- The outer link of a drinks robot's horizontal arm, between elbow and wrist axes 200 mm apart.
- Datum: elbow axis, at the underside of the link above; z up.
- The elbow's output face is at z 2: 60 mm outside, 44 mm pilot bore, six M3 threads on a 52 mm circle, a 3 mm dowel at 30° on it, and an 11 mm cable tube in the middle.
- The wrist drive enters from below. Its 72 mm flange is 5 mm thick with its top at z -34, and six M3 screws on a 65 mm circle pass up through it. Above the flange its 56 mm housing, with the encoder and its screws on it, rises 23 mm.
- The hand turns below z -43. A 3 mm cover in two parts closes the underside, flush at z -42.
- A 66 x 46 mm drive board lies under the elbow; cables run from it to the wrist.
- Load: 10 Nm of bending at the elbow and up to 23 Nm of turning.
- White, washable. 200 a year.

Both joint seats must stay parallel and 200 mm apart, so I mill the link from one piece of 6061-T6 plate. It is a 100 mm wide bar with round ends, 38 mm high without its cover, and hollow from below.

The pocket is 82 mm wide, which takes the board and leaves 9 mm side walls for the cover's M3 threads. The roof is 6 mm at the elbow and 3 mm further out. That channel has a section modulus of about 5,800 mm³, so 10 Nm makes under 2 MPa: the room inside sets the sizes, not strength.

On top, a boss and a 43.96 mm pilot rise into the elbow's output, with six clearance holes and a dowel hole; the screw heads bear on the roof from inside the pocket. At the wrist a 72.04 mm seat centres the drive's flange, and a 58 mm bore clears its housing. A 20 mm wide channel joins both rooms for the cables. Two set-ups make it; powder coat leaves the seats masked.

The model, in FreeCAD:

```python
"""Forearm. z = 0 is the cover's underside, 42 below the brief's datum; x runs from the elbow to the wrist."""

import math
import FreeCAD as App
import Part
from FreeCAD import Vector

UP = Vector(0, 0, 1)


def grid(xs, ys):
    return [(x, y) for x in xs for y in ys]


def both(v, middle=0):
    return (middle - v, middle + v)


def polar(r, angle, centre=(0, 0)):
    return (centre[0] + r * math.cos(math.radians(angle)), centre[1] + r * math.sin(math.radians(angle)))


def circle(pcd, count, start=0, centre=(0, 0)):
    return [polar(pcd / 2, start + 360 * k / count, centre) for k in range(count)]


SLIP = 0.04
LEAD_IN = 0.5
PITCH = {2.5: 0.45, 3: 0.5, 4: 0.7, 5: 0.8, 6: 1, 8: 1.25}
CLEAR = {2.5: 2.9, 3: 3.4, 4: 4.5, 5: 5.5, 6: 6.6, 8: 9}
TINY = dict(ring_d=72, ring_h=12, ring_pcd=65, screw=3, housing_d=56)  # size 14 strain-wave unit: wrist; its housing's flange is the pilot
SMALL = dict(out_d=60, out_pcd=52, screw=3, pilot_d=44, tube_d=11, hub=6)  # size 17: shoulder and elbow
OUTPUT_Z = 2
RING_Z = 4
LINK_GAP = 1
DOWEL_HOLE = 2.98
HUB_H = LINK_GAP + OUTPUT_Z + 1.5

LINK_LENGTH = 200
LINK_W = 100
FORE_H = 41
NECK_H = 13
COVER_T = 3
EDGE_R = 4
WRIST_JOINT = Vector(LINK_LENGTH, 0, -NECK_H)
FORE_COVER_SCREWS, WRIST_COVER_SCREWS = grid((0, 141), both(45)), grid((156, LINK_LENGTH), both(45))


def block(x, y, z):
    return Part.makeBox(x[1] - x[0], y[1] - y[0], z[1] - z[0], Vector(x[0], y[0], z[0]))


def stadium(x, width, z):
    r = width / 2
    a, b = Vector(x[0], -r, z[0]), Vector(x[1], -r, z[0])
    c, d = Vector(x[1], r, z[0]), Vector(x[0], r, z[0])
    plan = Part.Wire([
        Part.LineSegment(a, b).toShape(),
        Part.Arc(b, Vector(x[1] + r, 0, z[0]), c).toShape(),
        Part.LineSegment(c, d).toShape(),
        Part.Arc(d, Vector(x[0] - r, 0, z[0]), a).toShape()])
    return Part.Face(plan).extrude(Vector(0, 0, z[1] - z[0]))


def turned(profile, at=Vector(0, 0, 0)):
    """A profile of (diameter, z), revolved about an upright axis."""
    points = [at + Vector(-d / 2, 0, z) for d, z in profile]
    section = Part.Face(Part.makePolygon(points + points[:1]))
    return section.revolve(at, UP, 360)


def holes(points, z, d, depth):
    """Upright holes from that level upwards."""
    return [Part.makeCylinder(d / 2, depth, Vector(x, y, z)) for x, y in points]


def tapped(points, z, d, depth):
    """Blind threads to that depth above the screw heads, with the tap drill's hole and point beyond."""
    core, run = d - PITCH[d], 1.6 * PITCH[d]
    profile = [(0, 0), (d, 0), (d, depth), (core, depth), (core, depth + run), (0, depth + run + 0.182 * core)]
    return [turned(profile, Vector(x, y, z)) for x, y in points]


def module_seat(part, j, place, start, depth):
    """The bore that a module is pushed into, and the threads that hold it."""
    flange = RING_Z + j["ring_h"] + 5
    bore = j["ring_d"] + SLIP
    room = turned([(0, start), (bore + 1, start), (bore, start + LEAD_IN), (bore, flange),
                   (j["housing_d"] + 2, flange), (j["housing_d"] + 2, depth), (0, depth)], place)
    ring_screws = circle(j["ring_pcd"], 6, 30, (place.x, place.y))
    threads = tapped(ring_screws, place.z + RING_Z + j["screw"], j["screw"], 26)
    return part.cut(room).cut(threads)


def output_hub(part, j, place):
    """The boss and pilot by which a link hangs on a module's output."""
    pilot, top = j["pilot_d"] - SLIP, HUB_H - LINK_GAP
    boss = turned([(0, -LINK_GAP), (j["out_d"], -LINK_GAP), (j["out_d"], OUTPUT_Z), (pilot, OUTPUT_Z),
                   (pilot, top - LEAD_IN), (pilot - 1, top), (0, top)], place)
    centre = (place.x, place.y)
    output_screws = circle(j["out_pcd"], 6, 0, centre)
    dowel_at = polar(j["out_pcd"] / 2, 30, centre)
    cuts = holes(output_screws, place.z - LINK_GAP - 6, CLEAR[j["screw"]], 10)
    cuts += holes([centre], place.z + RING_Z - j["hub"] - 6, j["tube_d"], j["hub"] + 6)
    cuts += holes([dowel_at], place.z + OUTPUT_Z - j["hub"] - 4, DOWEL_HOLE, j["hub"] + 4)
    return part.fuse(boss).removeSplitter().cut(cuts)


link = stadium((0, LINK_LENGTH), LINK_W, (COVER_T, FORE_H))
link = link.makeFillet(EDGE_R, [e for e in link.Edges if abs(e.BoundBox.ZMin - FORE_H) < 0.01])
link = link.cut(stadium((0, 115), 82, (COVER_T, FORE_H - SMALL["hub"])))  # the room inside
link = link.cut(stadium((75, 115), 82, (COVER_T, FORE_H - 3))).removeSplitter()
link = module_seat(link, TINY, WRIST_JOINT, NECK_H + COVER_T, NECK_H + FORE_H - 3)
link = link.cut(block((140, LINK_LENGTH), both(10), (COVER_T, FORE_H - 3)))
link = output_hub(link, SMALL, Vector(0, 0, FORE_H + LINK_GAP))
link = link.cut(tapped(FORE_COVER_SCREWS + WRIST_COVER_SCREWS, 0, 3, 9))

result = link.removeSplitter()
Part.show(result)
```
